A return spring surrounds the spindle of a grinding head and turns with it, up to 30 turns a minute. It must not grind its end into the cast-iron housing. Design the ring that it stands on.

The ring lies in a counterbore at the rear of the housing, 57 mm in diameter and 6.5 mm deep. Take its floor as datum. The spindle, 44.97 mm in diameter, comes out of a 45 mm bore in the floor, and both turns and slides through the ring. The spring is 56 mm outside, of 3 mm wire, and presses with up to 86 N. Its end should stand 4.5 mm above the floor.

Oil seeps from the spindle bore and should reach the sliding face. Abrasive dust must be kept out of the bore by a felt wiper, 49.5 mm outside and 3 mm thick, which also needs a home here, against the floor. We build 500 heads a year.

The spring may drag its seat round, so the seat is made to turn: a loose ring of C45, turned and blackened, running on the oiled floor.

A recess of 49.5 × 3 mm in the underside holds the felt against the floor and round the spindle. The ring is 4.5 mm thick, so 1.5 mm of steel covers the felt. The spring's wire lies between 50 and 56 mm, outside the recess, and presses straight down through the solid rim.

That rim bears on the floor from 49.5 to 55.8 mm, inside its chamfer, which is about 520 mm². At 86 N the pressure is 0.17 MPa. With the oil that leaves the bore, plain steel on cast iron is enough, without a bearing.

The outside is 56.8 mm, so the counterbore centres the ring with 0.1 mm to spare on each side. The 45.4 mm bore leaves 0.2 mm round the spindle. The ring therefore never touches the journal, and only the felt does. Both outer edges are chamfered by 0.5 mm to enter the counterbore easily.

The part in CadQuery (millimetres):

```python
"""Thrust ring."""

import cadquery as cq

BORE_D = 45
SPRING_BORE = 57
FELT_D = 49.5
FELT_T = 3
THRUST_D = SPRING_BORE - 0.2
THRUST_BORE = BORE_D + 0.4
THRUST_T = 4.5

result = (
    cq.Workplane("XY")
    .circle(THRUST_D / 2)
    .extrude(THRUST_T)
    .faces("<Z or >Z")
    .edges()
    .chamfer(0.5)
    .cut(cq.Workplane("XY").circle(THRUST_BORE / 2).extrude(THRUST_T))
    .cut(cq.Workplane("XY").circle(FELT_D / 2).extrude(FELT_T))
)
```
